The motor that turns a robot's turret sits beside the axis and drives a hollow reducer through a spur pair; this part is the wheel on the reducer's input. The motor's pinion has module 3, 34 teeth and a 30 mm face, and stands 216 mm from the axis. The input offers a 124 mm spigot and eight M8 threads on a 142 mm circle, and cables pass through its middle. Above the input's face there is a round room, 342 mm across and 35 high, or 38 over its middle 180 mm. The wheel runs at 1,130 rpm in grease, and the pinion brings 100 Nm at peak, in both directions. Sixty are needed a year.

The centre distance sets the teeth: 2 x 216 / 3 - 34 = 110. That makes the wheel 336 mm over its tips, 3 mm clear of the room's wall.

At 1,130 rpm the teeth pass at pi x 0.33 x 18.9 = 19.6 m/s. Hobbed flanks distorted by hardening would be loud at that speed, so the gear is of 16MnCr5, case-hardened and then ground on its flanks and in its bore.

The load is modest: 100 Nm on a 51 mm radius is 1,960 N. A 25 mm face is ample, and 5 mm narrower than the pinion's, so small errors in height do not shorten the contact.

A key would break into the hollow input. Instead the 124 mm bore centres the wheel, and eight 9 mm holes take M8 screws that clamp it flat. With 25 mm of gear and 8 mm heads, 5 mm stay free under the roof.

CAD program (build123d, mm):

```python
"""Centre gear."""

import math
from collections import namedtuple
from functools import cache
from build123d import *

Cut = namedtuple("Cut", "kind points out d depth inner", defaults=[0])  # a machined feature, see cutter()
Round = namedtuple("Round", "start outside inside", defaults=[()])  # a turned shape: (diameter, up to z) steps
Gear = namedtuple("Gear", "module teeth face bore hub length key set_screw", defaults=[0, 0, None, 0])
LEAD_IN = 1
BACKLASH = 0.06  # a gear, in modules
PITCH = {3: 0.5, 4: 0.7, 5: 0.8, 6: 1, 8: 1.25, 10: 1.5, 12: 1.75, 16: 2, 20: 2.5, 24: 3, 36: 1.5, 50: 1.5, 80: 2}
TAP_DRILL = {3: 2.5, 4: 3.3, 5: 4.2, 6: 5, 8: 6.8, 10: 8.5, 12: 10.2, 16: 14, 20: 17.5, 24: 21, 36: 34.5}
CLEAR = {3: 3.4, 4: 4.5, 5: 5.5, 6: 6.6, 8: 9, 10: 11, 12: 13.5, 16: 17.5, 20: 22, 24: 25}
SINK = {6: 13.44, 8: 17.92}  # ISO 10642 heads
KEYS = {20: (6, 6, 3.5), 24: (8, 7, 4), 35: (10, 8, 5), 40: (12, 6, 3.9), 50: (14, 9, 5.5), 65: (18, 7, 4.8)}  # DIN 6885 by shaft: width, height, seat depth; the low form on the tubes, 40 and 65
CENTRE_GEAR = Gear(3, 110, 25, 124)
CENTRE_GEAR_PCD = 142
SIDES = {"+Z": ((0, 0, 1), (1, 0, 0)), "-Z": ((0, 0, -1), (1, 0, 0)), "+Y": ((0, 1, 0), (1, 0, 0)),
         "-Y": ((0, -1, 0), (1, 0, 0)), "+X": ((1, 0, 0), (0, 1, 0)), "-X": ((-1, 0, 0), (0, 1, 0))}
ORIGIN = (0, 0, 0)


def side(at, out):
    """The plane through a point that looks toward one side."""
    return Plane(at, x_dir=SIDES[out][1], z_dir=SIDES[out][0])


def spot(at, out="+Z", spin=0):
    return side(at, out).location * Rot(0, 0, spin)


def polar(radius, angle):
    return radius * math.cos(math.radians(angle)), radius * math.sin(math.radians(angle))


def bolt_circle(at, out, pcd, count, start=0, skip=()):
    return [tuple(side(at, out).from_local_coords(polar(pcd / 2, start + 360 * k / count))) for k in range(count) if k not in skip]


def outline(corners):
    """A polygon; a third number rounds that corner."""
    points, ends, arcs = [Vector(c[0], c[1]) for c in corners], [], []
    for k, corner in enumerate(corners):
        p = points[k]
        if len(corner) < 3:
            ends.append((p, p))
            continue
        a, b = (points[k - 1] - p).normalized(), (points[(k + 1) % len(points)] - p).normalized()
        half = math.acos(a.dot(b)) / 2
        ends.append((p + a * corner[2] / math.tan(half), p + b * corner[2] / math.tan(half)))
        arcs.append(Edge.make_three_point_arc(ends[-1][0], p + (a + b).normalized() * corner[2] * (1 / math.sin(half) - 1), ends[-1][1]))
    face = Face(Wire(arcs + [Edge.make_line(ends[k - 1][1], ends[k][0]) for k in range(len(ends))]))
    return face if face.normal_at().Z > 0 else -face


def band(circles, grow=0):
    """The outline that a band takes round circles."""
    circles = [(Vector(x, y), r + grow) for x, y, r in circles]
    normals = [math.degrees(math.atan2((q - p).Y, (q - p).X) - math.acos((r - s) / (q - p).length)) for (p, r), (q, s) in zip(circles, circles[1:] + circles[:1])]
    edges = []
    for k, (p, r) in enumerate(circles):
        a, b, (q, s) = normals[k - 1], normals[k], circles[(k + 1) % len(circles)]
        middle = a + (b - a) % 360 / 2 if r > 0 else a - (a - b) % 360 / 2
        edges += [Edge.make_three_point_arc(*(p + Vector(polar(r, t)) for t in (a, middle, b))), Edge.make_line(p + Vector(polar(r, b)), q + Vector(polar(s, b)))]
    return Face(Wire(edges))


def box_band(x0, x1, y0, y1, r):
    return [(x1 - r, y0 + r, r), (x1 - r, y1 - r, r), (x0 + r, y1 - r, r), (x0 + r, y0 + r, r)]


def slot_band(x_size, y_size):
    r = min(x_size, y_size) / 2
    return [(s * (x_size / 2 - r), s * (y_size / 2 - r), r) for s in (1, -1)]


def spun(corners, at=ORIGIN, out="+Z"):
    """A solid of revolution from (radius, height) corners."""
    return side(at, out).location * Solid.revolve(Plane.XZ * outline(corners), 360, Axis.Z)


def drill_profile(d, depth):
    return [(d / 2, -depth), (0, -depth - 0.3 * d)]


@cache
def cutter(kind, d, depth, inner):
    """What one feature takes away, from its face at z = 0.
    face, spigot, plane: stock above a round face, round a spigot, or above an oblong; bore: a seat with a lead-in; seat: a large one, finished to H7; recess: one without a lead-in;
    hole, ream, sink, tap: drilled holes; slot: a milled one, H7 in its width."""
    if kind == "plane":
        return Solid.extrude(band(box_band(-d[0] / 2, d[0] / 2, -d[1] / 2, d[1] / 2, inner / 2)), (0, 0, depth + 1))
    if kind == "slot":
        return Solid.extrude(band(slot_band(*d)), (0, 0, -depth))
    r = d / 2
    if kind in ("face", "spigot"):
        core = inner / 2 if kind == "spigot" else 0
        return spun([(core, 0), (r, 0), (r, depth), (core, depth)])
    if kind in ("bore", "seat"):
        return spun([(0, 0), (r + LEAD_IN, 0), (r, -LEAD_IN), (r, -depth), (0, -depth)])
    if kind == "recess":
        return spun([(0, 0), (r, 0), (r, -depth), (0, -depth)])
    if kind == "sink":
        return spun([(0, 0), (SINK[d] / 2, 0), (CLEAR[d] / 2, (CLEAR[d] - SINK[d]) / 2), *drill_profile(CLEAR[d], depth)])
    if kind == "tap":
        return spun([(0, 0), (r, 0), (r, -depth), (TAP_DRILL[d] / 2, -depth), *drill_profile(TAP_DRILL[d], depth + 2 * PITCH[d])])
    return spun([(0, 0), (r, 0), *drill_profile(d, depth)])


def machine(cuts):
    """Takes machined features off the part being built: faces, then seats, then holes."""
    batches = [[c for c in cuts if c.kind in kinds] for kinds in (("face", "spigot"), ("bore", "seat", "recess"), ("hole", "ream", "sink", "tap", "slot"))]
    for batch in filter(None, [[c] for c in cuts if c.kind == "plane"] + batches):
        add([spot(p, c.out) * cutter(c.kind, c.d, c.depth, c.inner) for c in batch for p in c.points], mode=Mode.SUBTRACT)


def contour(start, steps, way):
    """(radius, z) along turned steps with their edges chamfered; way is 1 outside and -1 in a bore."""
    points, lead = [], LEAD_IN / 2
    for k, (d, end) in enumerate(steps):
        drops = [min(lead, way * (d - steps[j][0]) / 2) if 0 <= j < len(steps) else lead for j in (k - 1, k + 1)]
        a, b = (drop if d and drop > 0.1 else 0 for drop in drops)
        points += [(d / 2 - way * a, start), (d / 2, start + a), (d / 2, end - b), (d / 2 - way * b, end)]
        start = end
    return [p for k, p in enumerate(points) if not k or math.dist(p, points[k - 1]) > 1e-6]


def half_section(shape):
    inside = contour(shape.start, shape.inside or [(0, shape.outside[-1][1])], -1)
    return Plane.XZ * outline(contour(shape.start, shape.outside, 1) + inside[::-1])


def keyway_top(d, size=None):
    _, height, seat = size or KEYS[d]
    return d / 2 + height - seat + 0.3


def keyway(d, z0, z1, size=None):
    """A hub's keyway, toward +X."""
    width = (size or KEYS[d])[0]
    return Solid.make_box(keyway_top(d, size), width, z1 - z0, Plane((0, -width / 2, z0)))


def flank(module, teeth, radius):
    """Half the angle, in degrees, that an involute tooth takes at a radius."""
    pressure = math.radians(20)
    here = math.acos(min(1, module * teeth / 2 * math.cos(pressure) / radius))
    return math.degrees((math.pi / 2 - BACKLASH) / teeth + math.tan(pressure) - pressure - math.tan(here) + here)


def tooth_outline(module, teeth):
    """Involute teeth, the first on +X."""
    pitch = module * teeth / 2
    root, tip = pitch - 1.25 * module, pitch + module
    low = max(root + 0.45 * module, pitch * math.cos(math.radians(20)))
    hobbed = [(r, 180 / teeth - math.degrees(math.acos(root / r) - (math.sqrt(r * r - root * root) - 0.36 * module) / pitch)) for r in (root + 0.12 * module, root)]
    radii, edges = [low + (tip - low) * t for t in (0, 0.12, 0.35, 0.65, 1)], []
    for k in range(teeth):
        at = lambda r, s, n=k: Vector(polar(r, 360 * n / teeth + s * flank(module, teeth, r)))
        for s in (-1, 1):
            edges += [Edge.make_three_point_arc(*(at(r, s) for r in part)) for part in (radii[:3], radii[2:])]
        gap = [at(low, 1), *(polar(r, 360 * k / teeth + a) for r, a in hobbed), *(polar(r, 360 * (k + 1) / teeth - a) for r, a in hobbed[::-1]), at(low, -1, k + 1)]
        edges += [Edge.make_line(a, b) for a, b in ((at(tip, -1), at(tip, 1)), *zip(gap, gap[1:]))]
    return Face(Wire(edges))


def spur_gear(gear, cuts=()):
    """Teeth from z = 0, the hub above them; a keyway if the bore takes a shaft."""
    length = gear.length or gear.face
    with BuildPart() as wheel:
        extrude(tooth_outline(gear.module, gear.teeth), gear.face, dir=(0, 0, 1))
        if gear.hub:
            revolve(half_section(Round(0, [(gear.hub, length)])), Axis.Z)
        add(spun([(0, 0), *contour(0, [(gear.bore, length)], -1), (0, length)]), mode=Mode.SUBTRACT)
        if gear.bore in KEYS:
            add(keyway(gear.bore, 0, length, gear.key), mode=Mode.SUBTRACT)
        machine(cuts)
    return wheel.part


CENTRE_GEAR_CUTS = [Cut("hole", bolt_circle((0, 0, CENTRE_GEAR.face), "+Z", CENTRE_GEAR_PCD, 8), "+Z", CLEAR[8], CENTRE_GEAR.face + 2)]


@cache
def make_centre_gear():
    return spur_gear(CENTRE_GEAR, CENTRE_GEAR_CUTS)


result = make_centre_gear()
```
